Two pumps sit side by side on the front of a drone's plastic spray tank. Their pipe elbows would collide, so one pump has to stand 27 mm further forward. This part holds it there, one at each of its four screws.

- Screw: M5, 40 mm long, through pump and spacer into a threaded insert in the tank wall.
- Tank side: insert 9 mm across, flush with the wall.
- Pump side: flange with 7.5 mm holes.
- Clamping force about 1 kN per screw, kept low for the tank's sake.
- The pump with its fittings weighs about 1 kg: 30 N at 3 g.
- Pesticides and fertiliser run down the tank.
- 600 a year.

A tube round each screw is the simplest way to hold a 27 mm gap. It carries mainly compression, so plastic will do, and acetal resists the wet and can't corrode against the stainless screws. It is turned from bar; at this size and number a mould wouldn't pay.

The bore is 5.5 mm, a loose fit on the M5 screw. The outside is 12 mm, which covers both the 9 mm insert and the 7.5 mm flange hole. The smallest contact is at the insert, which is much stiffer than the plastic wall round it and so takes nearly all the force: 40 mm² between its edge and the bore. 1 kN presses it with about 25 MPa, which acetal bears.

The length of 27 mm sets the pump's position directly. With 4 mm of flange and a 2 mm washer, 7 mm of the screw is left for the insert.

The part in CadQuery (millimetres):

```python
"""Pump spacer."""

import cadquery as cq

PUMP_STAGGER = 27
CLEAR = {3: 3.4, 4: 4.5, 5: 5.5, 6: 6.6, 8: 8.4}


def ring(bore, d, start, end):
    return (
        cq.Workplane("XY")
        .workplane(offset=start)
        .circle(d / 2)
        .circle(bore / 2)
        .extrude(end - start)
    )


def make_pump_spacer():
    return ring(CLEAR[5], 12, 0, PUMP_STAGGER)


result = make_pump_spacer()
```
